- This part carries a live centre over the work of a gear hobbing machine and slides up and down 300 mm.
- Datum: work axis x = 0, y = 0; z = 0 at the face where the bearing cap is screwed on from below (four M5 on 84 mm).
- Two bearings 40 x 68 x 15 at z 5 to 20 and 80 to 95, fitted from below. Above them the spindle's lock nut, 58 mm across, and the spindle's end reach up to z = 112.
- Four rail carriages: faces at x = 75, centres at y ±58, z 70 and 290, each with four M6 threads on 35 x 35 mm. The gap between the pairs is 68 mm.
- Ball nut: axis x = 114, body 40 mm, flange seated at z = 350, six M6 on 51 mm. The slot behind is 72 mm wide and ends at x = 156.
- Buffers: lower one up to z = 295 at x = 141, y = 20; upper one meets z = 350 at x = 70, y = 70.
- Sheet cover at x = -83, M6 at z 240 and 310.
- Thrust 2.7 kN; dry chips; 60 a year.

Thrust acts at x = 0 and the screw pushes at x = 114, so the arm carries 2,700 × 0.114 = 308 N m. The carriages stand 220 mm apart and take it as a pair of 1.4 kN forces.

I cast it in GJL-300 from a foam model, because plate, bearing housing, rib and nut lug then come in one stiff piece. The plate is 20 mm thick and 330 mm high. The housing is 104 mm wide with its corners cut off. A 40 mm rib ties its top to the plate, carries the cover and has a 60 mm hole for a sling. The nut lug is 50 mm high, 60 mm wide, and fits the slot.

The bearing bore is 68 mm JS6. The outer rings stand still under the load and the cap holds them endways, so a press of 0.02 mm would only raise the preload and make the rings hard to draw out of the blind bore. The carriage screws go in from the front through long counterbores. The inner ones pass only about 1 mm from the bearing bore: that is the thin spot, and boring must follow it with care.

I drill nothing into the housing's sides at y = ±52. The counterbores of the carriage screws run 6 mm behind them, and the drill point of a 16 mm hole only 5 mm deep, at z = 50, would break about 3 mm into one.

CAD program (FreeCAD, mm):

```python
"""Tailstock arm. Here z counts from the machine's floor: the brief's z = 0 lies at z = 1350."""

import math
import FreeCAD as App
import Part
from FreeCAD import Vector

LEFT = Vector(-1, 0, 0)
REAR = Vector(0, 1, 0)
UP = Vector(0, 0, 1)
BOTH = (-1, 1)
SHEET = 2  # thickness of the cover


def span(half, middle=0):
    return middle - half, middle + half


def ring(circle, angles, centre):
    return [centre + Vector(circle / 2 * math.cos(a), circle / 2 * math.sin(a), 0) for a in map(math.radians, angles)]


def block(xs, ys, zs):
    """A box between two values on each axis."""
    return Part.makeBox(xs[1] - xs[0], ys[1] - ys[0], zs[1] - zs[0], Vector(xs[0], ys[0], zs[0]))


def rod(start, way, d, length):
    return Part.makeCylinder(d / 2, length, start, way)


def prism(outline, way):
    """A closed outline of points, extruded by way."""
    return Part.Face(Part.makePolygon(outline + outline[:1])).extrude(way)


PITCH = {5: 0.8, 6: 1}
CLEARANCE = {5: 5.5, 6: 6.6}
COUNTERBORE = {5: 10, 6: 11}


class Screws:
    def __init__(self, d, length, grip, seats, way, sink=0):
        self.d = d
        self.length = length
        self.grip = grip  # from under the head to the tapped piece
        self.seats = seats  # under the heads
        self.way = way  # pointing out
        self.sink = sink  # depth of the counterbore

    def tapped(self):
        """The depth of its holes in the tapped piece."""
        return self.length - self.grip + 3 * PITCH[self.d]


def clear(p):
    holes = [rod(seat, -p.way, CLEARANCE[p.d], p.grip) for seat in p.seats]
    return holes + [rod(seat, p.way, COUNTERBORE[p.d], p.sink) for seat in p.seats]


def tap(p):
    return [rod(seat - p.way * p.grip, -p.way, p.d, p.tapped()) for seat in p.seats]


SCREW_25 = {"nut": 40, "flange_thick": 10, "circle": 51, "screw": 6, "angles": (0, 45, 135, 180, 225, 315)}
RAIL_25 = {"top": 40, "holes": 35, "thread": 6}  # top of the carriage

TAIL_X = (115, 345)
TAIL_RAIL_Y = 58
TAIL_CARRIAGES = [(s * TAIL_RAIL_Y, z) for s in BOTH for z in (1420, 1640)]
ARM_PLATE_X, ARM_PLATE_Z = (55, TAIL_X[0] - RAIL_25["top"]), (1370, 1700)
TAIL_ARM_SCREWS = Screws(
    RAIL_25["thread"], 25, 18,
    [Vector(ARM_PLATE_X[1] - 18, y, z)
     for middle_y, middle_z in TAIL_CARRIAGES
     for y in span(RAIL_25["holes"] / 2, middle_y)
     for z in span(RAIL_25["holes"] / 2, middle_z)],
    LEFT, 145)
Z1_SCREW_X = 114
Z1_NUT = Vector(Z1_SCREW_X, 0, ARM_PLATE_Z[1])
Z1_LUG_HIGH = 50
Z1_NUT_SCREWS = Screws(
    SCREW_25["screw"], 20, SCREW_25["flange_thick"],
    ring(SCREW_25["circle"], SCREW_25["angles"], Z1_NUT + UP * SCREW_25["flange_thick"]), UP)
QUILL_HOUSING, QUILL_HALF, QUILL_BEARING, QUILL_BEARINGS_AT = (1350, 1560), 52, (40, 68, 15, 17), (1355, 1430)  # 7008
QUILL_ROOM = [(QUILL_BEARING[1], QUILL_BEARINGS_AT[1] + QUILL_BEARING[2]), (62, 1468)]  # the bearing bore is JS6
CENTRE_CAP_SCREWS = Screws(5, 12, 4.5, ring(84, (45, 135, 225, 315), Vector(0, 0, QUILL_HOUSING[0] - 4.5)), -UP)
TAIL_COVER_FACE = -85
TAIL_COVER_SCREWS = Screws(6, 10, SHEET, [Vector(TAIL_COVER_FACE, 0, z) for z in (1590, 1660)], LEFT)


def cast_tailstock_arm():
    bottom, top = QUILL_HOUSING
    side = [(-QUILL_HALF, -28), (-28, -QUILL_HALF), (28, -QUILL_HALF), (ARM_PLATE_X[0], -30)]
    housing = [Vector(x, y, bottom) for x, y in side + [(x, -y) for x, y in side[::-1]]]
    rib = [
        Vector(-QUILL_HALF, -20, top),
        Vector(ARM_PLATE_X[0], -20, top),
        Vector(ARM_PLATE_X[0], -20, ARM_PLATE_Z[1]),
        Vector(TAIL_COVER_FACE + SHEET, -20, 1680),
        Vector(TAIL_COVER_FACE + SHEET, -20, 1570),
    ]
    arm = block(ARM_PLATE_X, span(88), ARM_PLATE_Z).multiFuse([
        prism(housing, UP * (top - bottom)),
        prism(rib, REAR * 40),
        block((ARM_PLATE_X[1], 150), span(30), (ARM_PLATE_Z[1] - Z1_LUG_HIGH, ARM_PLATE_Z[1])),
        block((ARM_PLATE_X[1], 92), span(30), ARM_PLATE_Z),
    ]).removeSplitter()
    return arm.cut(rod(Vector(-5, -20, 1625), REAR, 60, 40))  # takes a sling


cuts = []
z = QUILL_HOUSING[0]
for d, end in QUILL_ROOM:
    cuts.append(rod(Vector(0, 0, z), UP, d, end - z))
    z = end
cuts.append(rod(Z1_NUT, -UP, SCREW_25["nut"], Z1_LUG_HIGH))
cuts += tap(Z1_NUT_SCREWS)
cuts += clear(TAIL_ARM_SCREWS)
cuts += tap(TAIL_COVER_SCREWS) + tap(CENTRE_CAP_SCREWS)

result = cast_tailstock_arm()
for tool in cuts:
    result = result.cut(tool)
result = result.removeSplitter()
Part.show(result)
```
